This part keeps the stem in a needle valve and sets how far the valve opens. A dryer has three valves, so we need 360 a year.

Heights are from the top face of the valve body, which is 18 mm square.
- **Neck:** M12 × 1 male, 16 mm high.
- **Stem:** turns and rises through the neck. The upper face of its 9.5 mm flange is at 19 mm when shut and must stop at 22 mm. A 6 mm shank continues upward.
- **Knob:** its skirt is bored 17 mm and closes overhead at 27 mm when shut.

A user may put 3 N·m on the knob against the opening stop, through the stem's M8 × 0.5 thread. That turns anticlockwise and must not loosen your part. The fitter removes it to renew the pressure seal, which lies below it. Expect ethanol and acetone, 5 to 40 °C.

The stop has to take the stem's thrust without unscrewing. With friction of 0.15 at about 3.9 mm radius on both thread and flange, 3 N·m gives 3,000/(2 × 0.15 × 3.9 + 0.08) = 2.4 kN.

I turn the nut from C360 brass bar and chrome plate it. The bore is 22 mm deep, so its floor meets the flange after 3 mm of lift. Taken as a cantilever, the 3 mm floor bends at 6 × 2,400 × 1.6/(π × 11 × 3²) = 74 MPa, which brass carries.

The nut seats on the body at 12 N·m, four times the knob torque. Its thread runs 2.1 mm past the neck, so the body's face stops it first.

A 16 mm diameter leaves 2 mm of wall round the thread and 0.5 mm to the skirt. At 25 mm long, it stays 2 mm below the closed knob. Two spanner flats, 14 mm across, leave 1.5 mm of wall.

The part in CadQuery (millimetres):

```python
"""Sleeve nut, in place on its valve: z = 0 is the middle of the 18 mm body, 9 mm below the top face that it seats on."""

import cadquery as cq

M12_D, M12_CORE = 12, 11  # M12x1
EDGE = 0.5
RUN_OUT = 2.1
BLOCK = 18
NECK_END = 25
LIFT = 3
SLEEVE_D = 16
SLEEVE_END, SLEEVE_BORE, SLEEVE_AF, SLEEVE_FLAT_L = 34, 6.2, 14, 5
FLANGE_END = 28

# tightened on the block to 12 Nm, four times the most that a hand puts on the knob
sleeve = (
    cq.Workplane("XY", origin=(0, 0, BLOCK / 2))
    .circle(SLEEVE_D / 2)
    .extrude(SLEEVE_END - BLOCK / 2)
    .faces("<Z or >Z")
    .edges()
    .chamfer(EDGE)
)
sleeve = sleeve.faces("<Z").workplane().hole(M12_D, NECK_END + RUN_OUT - BLOCK / 2)
sleeve = sleeve.faces("<Z").workplane().hole(M12_CORE, FLANGE_END + LIFT - BLOCK / 2)  # the floor stops the opening stem
sleeve = sleeve.faces("<Z").workplane().hole(SLEEVE_BORE)
sleeve = (
    sleeve.faces(">Z")
    .workplane()
    .rect(2 * SLEEVE_D, 2 * SLEEVE_D)
    .rect(SLEEVE_AF, SLEEVE_D + 2)
    .cutBlind(-SLEEVE_FLAT_L)
)

result = sleeve
```
